Between a bicycle hub's wheel bearing and its freehub bearing, a short spacer passes the clamping force and keeps the two turning assemblies apart. Positions are in mm from the wheel bearing's face.
- Wheel bearing at 0: 17 bore, inner ring face up to 21 diameter.
- Freehub bearing at 3.5: 15 bore, inner ring face up to 17.8 diameter.
- Neither outer ring may be touched.
- The axle inside is 16.97 diameter at 0 and slopes at 30° to 14.97 by 1.7; a 5 mm blend there ends at 3.1.
- The spacer slides on from the thin end of the axle.
- Clamping force: 7 kN.

The two inner rings differ in size, so the spacer has two ends. It is 20 mm across at the wheel bearing and steps to a 17.5 mm nose, 0.5 mm long, at the freehub bearing. Each end stays inside its inner ring's face.

The bore has to clear the axle's sloping step. It tapers from 17.1 to 15.1 mm over 2.9 mm, and a final 0.6 mm straight land guides the spacer on the thinner journal.

Turned 7075-T6 is strong enough. The nose is the weakest section, with a 1.2 mm wall and 61.5 mm², so 7 kN gives 114 MPa.

The part in CadQuery (millimetres):

```python
"""Clearance spacer."""

import cadquery as cq

SHELL_AXLE_D = 17
BODY_AXLE_D = 15
BEARING_W = 7
RIGHT_BEARING_AT, INNER_BEARING_AT = 81.9, 92.4
CLEARANCE_AT = RIGHT_BEARING_AT + BEARING_W
SHOULDER_D = 20
SPACER_D = 17.5
SLIDE_PLAY = 0.1
SPACER_LAND = 0.6
NOSE_W = 0.5  # so that the spacer touches the freehub bearing's inner ring only


def half_section(outside, bore):
    """The face between two outlines that both run toward the drive side."""
    return cq.Workplane("XZ").polyline(outside + bore[::-1]).close()


SHELL_SLIDE_R, BODY_SLIDE_R = ((size + SLIDE_PLAY) / 2 for size in (SHELL_AXLE_D, BODY_AXLE_D))


def nosed(radius, length):
    """The corners of a spacer's drive-side end."""
    return [(radius, length - NOSE_W), (SPACER_D / 2, length - NOSE_W), (SPACER_D / 2, length)]


CLEARANCE_W = INNER_BEARING_AT - CLEARANCE_AT
CLEARANCE_OUTSIDE = [(SHOULDER_D / 2, 0), *nosed(SHOULDER_D / 2, CLEARANCE_W)]
CLEARANCE_BORE = [(SHELL_SLIDE_R, 0), (BODY_SLIDE_R, CLEARANCE_W - SPACER_LAND), (BODY_SLIDE_R, CLEARANCE_W)]

section = half_section(CLEARANCE_OUTSIDE, CLEARANCE_BORE)
result = section.revolve(360, (0, 0, 0), (0, 1, 0))
```
